The lowest piece of a palletizing arm holds its base joint and lets the supply in. Origin in the middle of the sole, z up.

- Below: a flat plate with four M16 screws at (±92, ±92), Ø10 pins standing 11 high at (102, −60) and (−102, 60), and an O-ring of 203 mean diameter that needs a flat face.
- Above: the joint's Ø204 spigot, its end at z 105 and the joint's face at z 136. Twelve radial M8 countersunk screws enter it at z 118, the first from +x; a Ø8 pin stands at radius 94, 15° from the first, counterclockwise seen from above. A rubber band, Ø222 outside, covers the screws' heads; it needs a Ø218 seat from z 105 up to the foot's top at z 135, and its lip closes the 1 mm gap to the joint's face.
- On the −x side: a rectangular connector, opening 60 x 35 at z 42, four M4 on 83 x 32.
- On the −y side: a flat for a 100 x 52 nameplate.
- Load in a brake stop: 2,700 Nm tipping, 1,300 Nm twisting.
- IP54, 300 a year, no costly tooling.

A round socket has to grow out of a square flange, with flats on two sides and a hollow that is wider than its mouth. At 300 a year that is a sand casting round a core, in A356 hardened to T6. Only the sole, the socket and the connector's opening are milled, and the holes are drilled in a jig.

The flange is 230 mm square and 36 thick, so the M16 heads sit outside the round body with about 5 mm to spare. In tipping, two screws share 2,700 / 0.207 = 13 kN.

The body's wall is about 10 mm. The weakest ring is at the socket, where 7 mm of wall carries twelve screw holes. It sees roughly 15 MPa.

Two bosses, 116 wide and 76 high, run out to the flange's edge and give the connector and the nameplate their flats. Outside faces have 1.2° of draft. The mouth narrows to Ø188 at the sole, which leaves the O-ring a flat face.

The model, in CadQuery:

```python
"""Arm foot."""

import math
import cadquery as cq

JOINT_GAP = 1  # between a housing and the link that turns against it
MOUNT_BOLT = 92
MOUNT_DOWELS = [(102, -60), (-102, 60)]
FOOT_SQUARE, FOOT_FLANGE, FOOT_BOSS_W, FOOT_BOSS_H, FOOT_TOP, DRAFT = 230, 36, 116, 76, 135, 1.2

OUTSIDE, REBATE, BORE, LEDGE, DEPTH = 222, 218, 204, 172, 31  # socket: outside, under the band, bore, ledge's bore, depth
RING_SCREW = (8, 12, -18)  # thread, count, place
DOWEL = (8, 16, 94)  # diameter, length, radius
SUNK = 0.4  # a countersunk head lies this far under the face


def tan(degrees):
    return math.tan(math.radians(degrees))


def oblong(length, width, radius):
    return cq.Sketch().rect(length, width).vertices().fillet(radius).reset()


def turned(points):
    """A solid of revolution about Z through corners (r, z)."""
    return cq.Workplane("XZ").polyline(points).close().revolve(360, (0, 0, 0), (0, 1, 0))


def drill(d, depth, blind=False, steps=()):
    """A drilled hole, d across, from the origin down to depth. A blind one ends in the drill's point."""
    r = d / 2
    steps = steps or [(r, 0)]
    return turned([(0, steps[0][1]), *steps, (r, -depth), (0, -depth - blind * r / tan(59))])


def at_each(places, tool):
    return places.eachpoint(lambda loc: tool.val().moved(loc), True)


FLOOR_Z = FOOT_TOP + JOINT_GAP - DEPTH
CORNER_BOLTS = [(x, y) for x in (-MOUNT_BOLT, MOUNT_BOLT) for y in (-MOUNT_BOLT, MOUNT_BOLT)]
CONNECTOR_SCREWS = [(x, y) for x in (-41.5, 41.5) for y in (-16, 16)]  # size 10B rectangular connector
CONNECTOR_WAY, CONNECTOR_Z = (60, 35, 4.5), 42  # its cut-out


def foot_skin():
    r = OUTSIDE / 2
    skin = cq.Workplane("XY").placeSketch(oblong(FOOT_SQUARE, FOOT_SQUARE, 16)).extrude(FOOT_FLANGE, taper=DRAFT)
    cone = cq.Workplane(obj=cq.Solid.makeCone(r + FOOT_TOP * tan(DRAFT), r, FOOT_TOP))
    skin = skin.union(cone.rotate((0, 0, 0), (0, 0, 1), 45))
    for x, y, length, width in ((-1, 0, FOOT_SQUARE / 2, FOOT_BOSS_W), (0, -1, FOOT_BOSS_W, FOOT_SQUARE / 2)):
        boss = cq.Workplane("XY").placeSketch(oblong(length, width, 6)).extrude(FOOT_BOSS_H, taper=DRAFT)
        skin = skin.union(boss.translate((x * FOOT_SQUARE / 4, y * FOOT_SQUARE / 4, 0)))
    return skin


def foot_room(extra=1.0):
    ledge, wide, under = LEDGE / 2, BORE / 2 + 1, FOOT_TOP - DEPTH - 12
    return turned([(0, -extra), (ledge + 8, -extra), (ledge + 8, 10), (wide, 20), (wide, under - 16),
                   (ledge, under), (ledge, FOOT_TOP + extra), (0, FOOT_TOP + extra)])


def cut_socket(foot):
    """Cuts away the socket's bore with a lead-in, and the rebate for the band."""
    bore = turned([(0, FLOOR_Z), (BORE / 2, FLOOR_Z), (BORE / 2, FOOT_TOP - 0.5), (BORE / 2 + 0.5, FOOT_TOP), (0, FOOT_TOP)])
    rebate = turned([(REBATE / 2, FLOOR_Z), (OUTSIDE / 2 + 2, FLOOR_Z), (OUTSIDE / 2 + 2, FOOT_TOP), (REBATE / 2, FOOT_TOP)])
    return foot.cut(bore).cut(rebate)


def socket_holes(extra=1.0):
    m, count, z = RING_SCREW
    hole, sink = 9, 2.24 * m + 2 * SUNK
    screw = drill(hole, (REBATE - BORE) / 2 + 1, steps=[(sink / 2 + extra, extra), (hole / 2, hole / 2 - sink / 2)])
    screw = screw.rotate((0, 0, 0), (0, 1, 0), 90)
    places = cq.Workplane("XY", origin=(0, 0, FOOT_TOP + JOINT_GAP + z)).polarArray(REBATE / 2, 0, 360, count)
    d, length, r = DOWEL
    a = math.radians(180 / count)
    dowel = drill(d + 0.1, length / 2, blind=True).translate((r * math.cos(a), r * math.sin(a), FLOOR_Z))
    return at_each(places, screw).add(dowel)


foot = cut_socket(foot_skin().cut(foot_room()))

# the connector's cut-out and its M4 screws, on a flat of the foot
foot = foot.cut(
    cq.Workplane("YZ", origin=(0, 0, CONNECTOR_Z)).placeSketch(oblong(*CONNECTOR_WAY)).extrude(-FOOT_SQUARE / 2)
)
flat = cq.Plane(
    origin=(CONNECTOR_Z * tan(DRAFT) - FOOT_SQUARE / 2, 0, CONNECTOR_Z), xDir=(0, -1, 0), normal=(-1, 0, tan(DRAFT))
)
tapped = drill(3.3, 9 + 3 * 0.7, blind=True, steps=[(2, 0), (2, -9), (1.65, -9)])
foot = foot.cut(at_each(cq.Workplane(flat).pushPoints(CONNECTOR_SCREWS), tapped))

foot = foot.cut(socket_holes())

# M16 mounting bolts from above, dowels from under
bolt = drill(17.5, FOOT_FLANGE, steps=[(12.5, 0), (12.5, -2), (8.75, -2)])
foot = foot.cut(at_each(cq.Workplane("XY", origin=(0, 0, FOOT_FLANGE)).pushPoints(CORNER_BOLTS), bolt))
mount_dowel = drill(10.1, 14, blind=True).rotate((0, 0, 0), (1, 0, 0), 180)
foot = foot.cut(at_each(cq.Workplane("XY").pushPoints(MOUNT_DOWELS), mount_dowel))

result = foot
```
